- First reduction shaft of a small toy gearbox: takes a belt from the motor and drives the first gear wheel.
- It turns freely on a fixed 2 mm steel shaft, greased, between two bearing faces 7.8 mm apart. Distances below run forward from the rear face.
- Belt: round rubber, 1.2 mm, its middle at 5.9 mm. The motor's pulley carries it at 2.5 mm radius; the belt stage must give 2.8:1.
- Driven wheel: 30 teeth, module 0.5, 20° pressure angle, profile shift −0.3, on an axis 10 mm away. Its teeth lie from 0.7 to 3.2 mm and reach 7.8 mm from its axis. This stage must give 3:1.
- Speed about 2,700 rpm; torque at most 3.6 N·mm. Quiet running matters.
- 200,000 a year.

2.8:1 from a 2.5 mm radius puts the belt at 7 mm, and 3:1 from 30 teeth makes a 10-tooth pinion. Moulding both as one piece in acetal saves a joint and runs well on greased steel.

Ten teeth would be undercut without correction. A profile shift of +0.3 covers the practical need of (14 − 10)/17 = 0.24, and with the wheel's −0.3 it keeps the centres at 10 mm. About 0.96 mm is left between tooth root and the 2.12 mm bore.

The pinion is 4 mm long, so the pulley's back clears the wheel's front by 1 mm although the two overlap. The whole piece is 7.4 mm long, with 0.4 mm of end play.

The groove's floor is 12.8 mm across and its rim 14.6 mm, so the belt sits on the floor and touches both flanks. Two slides form it. A ring 1.6 mm deep is cored out of the pulley's front face to even the wall, because a solid disc would sink and run untrue.

The model, in CadQuery:

```python
"""Pulley pinion. z runs forward from its own rear end, which lies 0.2 mm in front of the rear bearing face when the end play is shared equally."""

import math
import cadquery as cq

FINE = 0.12
MODULE = 0.5
PINION = 10
SHIFT = 0.3
PINION_W = 3.5
SHAFT_D = 2
PULLEY_R = 7
PULLEY_W = 3.4
BELT_D = 1.2


def peg(*profile):
    """A round feature about the z axis, from its (diameter, z) corners."""
    corners = [(0, profile[0][1]), *[(d / 2, z) for d, z in profile], (0, profile[-1][1])]
    return cq.Workplane("XZ").polyline(corners).close().revolve(360, (0, 0), (0, 1))


def gear_outline(teeth, shift):
    """Involute teeth of 20 degrees with backlash; one tooth lies on x."""
    pitch_r, pressure = MODULE * teeth / 2, math.radians(20)
    base_r, tip_r, root_r = pitch_r * math.cos(pressure), pitch_r + MODULE * (0.95 + shift), pitch_r - MODULE * (1.25 - shift)
    involute = lambda a: math.tan(a) - a
    thick = MODULE * (math.pi / 2 + 2 * shift * math.tan(pressure)) - 0.06
    half = lambda r: thick / (2 * pitch_r) + involute(pressure) - involute(math.acos(min(base_r / r, 1)))
    at = lambda r, angle: (r * math.cos(angle), r * math.sin(angle))
    mid_r = (base_r + tip_r) / 2
    outline = cq.Workplane("XY")
    for k in range(teeth):
        a = k * 2 * math.pi / teeth
        root = at(root_r, a - half(base_r))
        outline = outline.lineTo(*root) if k else outline.moveTo(*root)
        outline = (
            outline.lineTo(*at(base_r, a - half(base_r)))
            .threePointArc(at(mid_r, a - half(mid_r)), at(tip_r, a - half(tip_r)))
            .lineTo(*at(tip_r, a + half(tip_r)))
            .threePointArc(at(mid_r, a + half(mid_r)), at(base_r, a + half(base_r)))
            .lineTo(*at(root_r, a + half(base_r)))
        )
    return outline.close()


def shaft_bore(d, length, lead=0.3):
    """A bore along z with a lead-in at each open end."""
    return peg((d + 2 * lead, 0), (d, lead), (d, length - lead), (d + 2 * lead, length))


def sheave(r, z0):
    """A pulley for the round belt; r is the radius to the belt's middle."""
    floor, rim, mid = 2 * r - BELT_D, 2 * r + 0.6, z0 + PULLEY_W / 2
    return peg((rim, z0), (rim, mid - 0.85), (floor, mid - 0.35), (floor, mid + 0.35), (rim, mid + 0.85), (rim, z0 + PULLEY_W))


high = PINION_W + 0.5
recess = (
    cq.Workplane("XY", origin=(0, 0, high + PULLEY_W))
    .circle(PULLEY_R - 2)
    .circle(2.4)
    .extrude(-1.6)
)

result = (
    gear_outline(PINION, SHIFT)
    .extrude(high)
    .union(sheave(PULLEY_R, high))
    .cut(recess)
    .cut(shaft_bore(SHAFT_D + FINE, high + PULLEY_W))
)
```
